A mower's sloping side covers have cooling slots. Behind the two front slots on each side, something must keep out fingers and long grass and still let air through.

Positions in plan: x from the machine's centre plane, y forward from its reference plane, in mm. The cover is flat here.

- Narrow slot: corners (366, 215), (366, 249), (320, 286), (320, 252).
- Wide slot: corners (366, 282), (364, 336), (288, 370), (305, 328).
- The cover bends at y = 195 and y = 382, and its side flange begins at x = 384.
- Between the bends it falls 0.23 mm per mm outward and 0.25 mm per mm forward.
- It is fixed under the cover without screws showing.
- Load: a pushing hand. Rain and hosing.
- One shape should serve both sides. 600 a year.

Both slots lie on one flat facet, so one flat sheet can back them. I use 1 mm DC01, laser cut, powder coated and bonded under the cover with panel adhesive. A flat sheet turned over fits the other side, which saves a second part.

The outline runs from y = 201 to 378 and out to x = 378. It stays 4 to 6 mm clear of the cover's bends and flange, where it could not lie flat. Its inner edge slants with the wide slot.

The holes are 7 mm on a 10 mm grid, which leaves 3 mm of metal between them and opens 38 per cent of the area. They are cut only behind the slots. The rest stays plain as a bonding face, and the laser has fewer holes to pierce. Every hole's centre is at least 5.5 mm from the edge, so the rim is not broken.

The model, in FreeCAD:

```python
"""Front shoulder mesh, drawn flat for the right side.

The origin lies at the cover's outer edge on its rear bend, x = 385.5 and y = 195 in the machine.
From there x runs outward down the slope and y forward; z = 0 is the face that is bonded to the cover.
"""

import math
import FreeCAD as App
import Part
from FreeCAD import Vector

SKIN = 1.5
MESH = 1
BODY_X = 384  # outer face of the side plates
COVER_X, CROSS_FALL = BODY_X + SKIN, 0.23
SHOULDER = [(195, 476), (382, 429)]  # its outer edge
LOUVRE = (366, 232, 320)  # outer x and y, inner x
LOUVRE_W, LOUVRE_SKEW = 34, 0.8


def slope(point, per_x, per_y):
    """A plane through point that rises by per_x and per_y."""
    x_dir, z_dir = Vector(1, 0, per_x), Vector(-per_x, -per_y, 1)
    return App.Placement(Vector(*point), App.Rotation(x_dir, z_dir.cross(x_dir), z_dir, "ZXY"))


def on(plane, x, y):
    """The point of a plane above x, y."""
    o, n = plane.Base, plane.Rotation.multVec(Vector(0, 0, 1))
    return Vector(x, y, o.z - (n.x * (x - o.x) + n.y * (y - o.y)) / n.z)


def local(plane, point):
    p = plane.inverse().multVec(point)
    return Vector(p.x, p.y, 0)


def contour(points, radius):
    """A sketch face through points, with each corner rounded by radius."""
    turns, count = [], len(points)
    for k, p in enumerate(points):
        a = (points[k - 1] - p).normalize()
        b = (points[(k + 1) % count] - p).normalize()
        half = a.getAngle(b) / 2
        reach = radius / math.tan(half)
        middle = p + (a + b).normalize() * (radius / math.sin(half) - radius)
        turns.append((p + a * reach, middle, p + b * reach))
    edges = []
    for k, turn in enumerate(turns):
        edges.append(Part.Arc(*turn).toShape())
        edges.append(Part.LineSegment(turn[2], turns[(k + 1) % count][0]).toShape())
    return Part.Face(Part.Wire(edges))


def grid_in(face, pitch, grow=0):
    """The points of a square grid that lie on a sketch face or within grow of it."""
    box = face.BoundBox
    columns, rows = (range(math.floor((lo - grow) / pitch), math.ceil((hi + grow) / pitch) + 1)
                     for lo, hi in ((box.XMin, box.XMax), (box.YMin, box.YMax)))
    points = [Vector(i * pitch, j * pitch, 0) for i in columns for j in rows]
    return [p for p in points if face.distToShape(Part.Vertex(p))[0] <= grow + 1e-6]


(y0, z0), (y1, z1) = SHOULDER
plane = slope((COVER_X, y0, z0), -CROSS_FALL, (z1 - z0) / (y1 - y0))

# The shoulder slots above the mesh; the last one is the wide one.
x0, y, x1 = LOUVRE
rise, half = LOUVRE_SKEW * (x0 - x1), LOUVRE_W / 2
slots = [
    [(x0, y - half), (x0, y + half), (x1, y + rise + half), (x1, y + rise - half)],
    [(366, 282), (364, 336), (288, 370), (305, 328)],
]

corners = [(378, 201), (378, 378), (274, 378), (310, 290), (310, 201)]
outline = contour([local(plane, on(plane, *c)) for c in corners], 4)

holes = []
for slot in slots:
    louvre = contour([local(plane, on(plane, *c)) for c in slot], 5)
    holes += grid_in(louvre, 10, 1)
holes = [p for p in holes if outline.OuterWire.distToShape(Part.Vertex(p))[0] > 5.5]

mesh = outline.extrude(Vector(0, 0, -MESH))
result = mesh.cut([Part.makeCylinder(7 / 2, MESH, p - Vector(0, 0, MESH)) for p in holes])
Part.show(result)
```
